The cap closes the top of a slowly turning sensor drum that holds air like a diving bell. If it leaks, the air escapes and the bearings drown. Heights are from the drum's top face.

- Drum: acetal, 76 mm outside. A chamber in its top is 44 mm across and 6 mm deep, with a chamfered mouth.
- In the chamber lie a flat spring and its screws, 4 mm high. They need a free radius of 17.5 mm.
- Three M3 threads, 8 mm deep, on a 30 mm radius, every 120 degrees from 0.
- A fixed plate stands 9.5 mm above the drum's face. Leave 5 mm or more, so that oil drains away.
- Air and water pressure differ by less than 1 kPa.
- It comes off for every service of the spring.
- Sea water and heavy oil, at 30 to 90 rpm.
- Four a year.

At 1 kPa the air lifts the cap with only 1.5 N, so tightness matters here and strength does not. I turn it from black acetal, like the drum, so both swell and shrink alike.

The disc is 76 mm across, flush with the drum, and 3.5 mm thick. That leaves 6 mm under the fixed plate. Three countersunk M3 screws lie flush, because heads standing up would stir the oil and catch weed.

A ring-shaped spigot, 43.9 mm outside and 5.5 mm deep, centres the cap in the chamber. It carries a 1.78 mm O-ring in a groove 1.25 mm deep, which leaves the ring 1.3 mm up to the chamber's wall. The seal works on the chamber's wall, inside the screws, so their holes can't leak air and the screws needn't be tight to make it seal.

The spigot is hollow, 37 mm inside, which gives the spring and its screws 1 mm all round. Behind the groove 2.2 mm of wall remains.

A plain cap would be hard to get off: the O-ring grips the chamber's wall, and the flush disc gives a lever nothing to get under. So two M3 threads run right through the disc, on the 30 mm radius at 90 and 270 degrees, between the drum's own threads. Two M3 x 10 screws driven in there press on the drum's face and lift the cap. The O-ring is out of the chamber after 3.9 mm, and even countersunk screws reach 4.6 mm. They lie outside the seal, so they can't leak air either.

CAD program (build123d, mm):

```python
"""Drum cap."""

import math
from build123d import *

def polar(r, angle):
    return r * math.cos(math.radians(angle)), r * math.sin(math.radians(angle))


def around(r, count, start=0):
    return [polar(r, start + 360 * k / count) for k in range(count)]


CLEAR = {2.5: 2.9, 3: 3.4, 4: 4.5, 5: 5.5, 6: 6.6, 8: 9}
SINK = 2.24  # head of a countersunk screw, in diameters (ISO 10642)
PLAY = 0.1  # off a spigot's diameter
EDGE = 0.5
GLAND = {1.78: (1.3, 2.4), 2.62: (2, 3.6), 3.53: (2.7, 4.8), 5.33: (4.3, 7.1)}  # O-ring cord: depth and width of its static groove (ISO 3601-2)
DRUM_D = 76
DRUM_CHAMBER_D = 44
DRUM_CAP_T = 3.5
DRUM_CAP_SPIGOT = 5.5
DRUM_CAP_BORE = 37
DRUM_CAP_GROOVE = 1.5
DRUM_CAP_SCREW_AT = around(30, 3)
DRUM_CAP_JACK_AT = around(30, 2, 90)  # between the drum's threads, so that the screws press on its plain face
BELOW = (Align.CENTER, Align.CENTER, Align.MAX)
FLIP = Rot(180, 0, 0)


def on(points, z, down=False):
    """Places on a level face, looking up or down."""
    return [Pos(x, y, z) * FLIP if down else Pos(x, y, z) for x, y in points]


def profile(*corners):
    """The half section of a turned piece, from corners (diameter, z) or (diameter, z, chamfer)."""
    with BuildSketch(Plane.XZ) as half:
        with BuildLine():
            Polyline(*[(c[0] / 2, c[1]) for c in corners], close=True)
        make_face()
        for d, z, size in (c for c in corners if len(c) == 3):
            chamfer(half.vertices().sort_by_distance((d / 2, z, 0))[0], size)
    return half.sketch


def groove(root, z, width):
    """The section of an outside groove that runs up from z (down, for a negative width)."""
    return profile((root, z), (root + 12, z), (root + 12, z + width), (root, z + width))


def ring_groove(bore, cord, z, way=1):
    """The groove of an O-ring that seals in that bore."""
    return groove(bore - 2 * GLAND[cord][0], z, way * GLAND[cord][1])


def drilled(d, depth, places):
    with Locations(*places):
        Cylinder(d / 2, depth, align=BELOW, mode=Mode.SUBTRACT)


def sunk(d, depth, places):
    """Clearance holes for countersunk screws."""
    drilled(CLEAR[d], depth, places)
    with Locations(*[place * Pos(0, 0, EDGE) for place in places]):
        Cone(d / 2, SINK * d / 2 + EDGE, (SINK - 1) * d / 2 + EDGE, align=BELOW, mode=Mode.SUBTRACT)


spigot = DRUM_CHAMBER_D - PLAY
with BuildPart() as cap:
    revolve(profile((0, 0), (DRUM_CAP_BORE, 0), (DRUM_CAP_BORE, -DRUM_CAP_SPIGOT), (spigot, -DRUM_CAP_SPIGOT, EDGE), (spigot, 0), (DRUM_D, 0), (DRUM_D, DRUM_CAP_T, 1), (0, DRUM_CAP_T)))
    revolve(ring_groove(DRUM_CHAMBER_D, 1.78, -DRUM_CAP_GROOVE, -1), mode=Mode.SUBTRACT)
    sunk(3, DRUM_CAP_T, on(DRUM_CAP_SCREW_AT, DRUM_CAP_T))
    drilled(3, DRUM_CAP_T, on(DRUM_CAP_JACK_AT, DRUM_CAP_T))  # M3 threads, drawn at their full diameter: two screws lift the cap off

result = cap.part
```
